- Inner side wall of a welded track frame on an underwater crawler. 120 a year.
- Datum: x rearward, z up from the ground.
- It is welded to an end plate at x = 70, to the underside of a top plate at z = 194, and to two 50 mm square cross tubes centred at x = -210 and 36, z = 130.
- Three 10 mm cross plates inside the frame are welded to it at x = -240, -80 and 39. They reach from z = 126 (the last from 138) up to the top plate.
- Two track rollers have their axles at x = -167 and -5, z = 89. An M10 bolt enters each axle end through this wall. The rollers go up into the frame from below with their bolts already started.
- Each axle end pushes up with at most 1.2 kN.
- The front wheel's fork slides along the wall's inner face. Its tail ends at x = -290, between z = 90 and 164, and moves back up to 40 mm. As the track stretches, it also goes up to 10 mm forward. It needs side guidance there.
- The track's lower run has its inner face at z = 34 and must not touch. Its guide lugs rise to z = 60 and run inside the frame, 18 mm from this wall's inner face.
- Mud, sand and water.

This is a flat plate with slots and welded edges, so I laser-cut it from 6 mm S235, which welds easily.

The rollers come from below, so each axle gets an 11 mm slot open at the bottom edge, flaring to 52 mm as a lead-in. The closed end is at the top. The ground pushes the roller up, so the bolt bears on solid plate: 1,200/(10 × 6) = 20 MPa.

The frame's full depth stops at x = -251, which is short of the fork's tail. A tongue therefore runs on to x = -325 and overlaps the tail by 35 mm as the fork first stands, by 25 mm once it has gone 10 mm forward, and by more as it moves back. It is 92 mm high at its nose, from z = 88 to 180, which covers the full height of the tail's end.

The bottom edge at z = 58 stays 24 mm above the track's inner face. The guide lugs reach 2 mm higher than this edge, but they pass 18 mm beside the wall.

The part in build123d (millimetres):

```python
"""Beam web, drawn flat: X is the brief's x, Y is its z, and Z goes through the thickness from the plate's middle."""

from build123d import *

WHEEL_R = 104
WHEEL_Z = 138
BEAM_T = 6
BEAM_TOP = 200
BEAM_BOTTOM = 58
BEAM_NOSE, BEAM_FRONT, BEAM_END = -325, -251, 70
TONGUE_TOP, TONGUE_BOTTOM, TONGUE_FLAT, TONGUE_ROOT = 180, 88, 20, 156
ROLLER_X = (-167, -5)
ROLLER_R = 55
ROLLER_Z = WHEEL_Z - WHEEL_R + ROLLER_R
ROLLER_SLOT, ROLLER_MOUTH = 11, (52, 12)  # open below, so that a roller goes up into the beam with its bolts started


def outline(points):
    """A closed outline through corners (x, y) or (x, y, radius)."""
    if sum(a[0] * b[1] - a[1] * b[0] for a, b in zip(points, points[1:] + points[:1])) < 0:
        points = points[::-1]
    with BuildSketch() as sketch:
        Polygon(*[p[:2] for p in points], align=None)
        for x, y, r in (p for p in points if len(p) > 2):
            fillet(sketch.vertices().sort_by_distance((x, y, 0))[0], r)
    return sketch.sketch


def mirrored(half):
    """An outline that is symmetric about X, from its upper half."""
    return half + [(p[0], -p[1], *p[2:]) for p in reversed(half)]


def beam_wall(top, end=BEAM_END):
    """A side of the track beam, with the tongue that guides the idler's yoke and the slots for the rollers."""
    wide, high = ROLLER_MOUTH
    with BuildSketch() as sketch:
        add(outline([(BEAM_NOSE, TONGUE_TOP), (BEAM_NOSE + TONGUE_FLAT, TONGUE_TOP), (BEAM_FRONT, TONGUE_ROOT), (BEAM_FRONT, top), (end, top),
                     (end, BEAM_BOTTOM), (BEAM_FRONT, BEAM_BOTTOM), (BEAM_NOSE + TONGUE_FLAT, TONGUE_BOTTOM), (BEAM_NOSE, TONGUE_BOTTOM)]))
        with Locations(*[Pos(x, ROLLER_Z) * Rot(0, 0, -90) for x in ROLLER_X]):
            Circle(ROLLER_SLOT / 2, mode=Mode.SUBTRACT)
            add(outline(mirrored([(0, ROLLER_SLOT / 2), (ROLLER_Z - BEAM_BOTTOM - high, ROLLER_SLOT / 2, 8), (ROLLER_Z - BEAM_BOTTOM, wide / 2)])), mode=Mode.SUBTRACT)
    return sketch.sketch


with BuildPart() as part:
    extrude(beam_wall(BEAM_TOP - BEAM_T), BEAM_T / 2, both=True)

result = part.part
```
